Between the output wheel of a gearbox and the taper roller bearing beside it there is a 10 mm gap on a 120.02 mm shaft seat, and we need a part that keeps the two apart and passes up to 25 kN of thrust from wheel to bearing. Taking the wheel's face as the datum, its 125 mm bore is chamfered out to 128 mm there and broken by a keyway 32 mm wide, while the back of the bearing's inner ring, 10 mm away, is flat from 123 to 152 mm across. Everything turns together at 44.5 rpm in oil at up to 100 °C, and 300 gearboxes a year take one each.

A plain ring does this job, turned from C45 with parallel faces, because a tilted face would load the bearing on one side.

It is 10 mm long to fill the gap. The bore is 120.1 mm, 0.08 mm over the shaft seat, so the ring slides on by hand.

The outside diameter has to reach well past the chamfer in the wheel's bore. At 136 mm, with 0.5 mm chamfers, the ring bears on the wheel from 128 to 135 mm, and it stays inside the 152 mm of the bearing's back. Less the keyway, that contact is about 1,330 mm², so 25,000 / 1,330 = 19 N/mm². Steel carries this easily without hardening.

The 0.5 mm chamfers also keep burrs off the two faces that it separates.

The model, in OpenSCAD:

```openscad
// Output spacer.

$fn = 180;

output_bearing_bore = 120;
cone_y = 92;  // backs of the cones
hub_y = 82;
output_seat = 125;

// Between a wheel's hub and the cone beside it
module spacer_outline(bore, seat) {
    r = bore / 2 + 0.05;
    rim = seat / 2 + 5.5;
    z = cone_y - hub_y;
    polygon([
        [r + 0.5, 0], [rim - 0.5, 0], [rim, 0.5], [rim, z - 0.5],
        [rim - 0.5, z], [r + 0.5, z], [r, z - 0.5], [r, 0.5]
    ]);
}

rotate_extrude()
    spacer_outline(output_bearing_bore, output_seat);
```
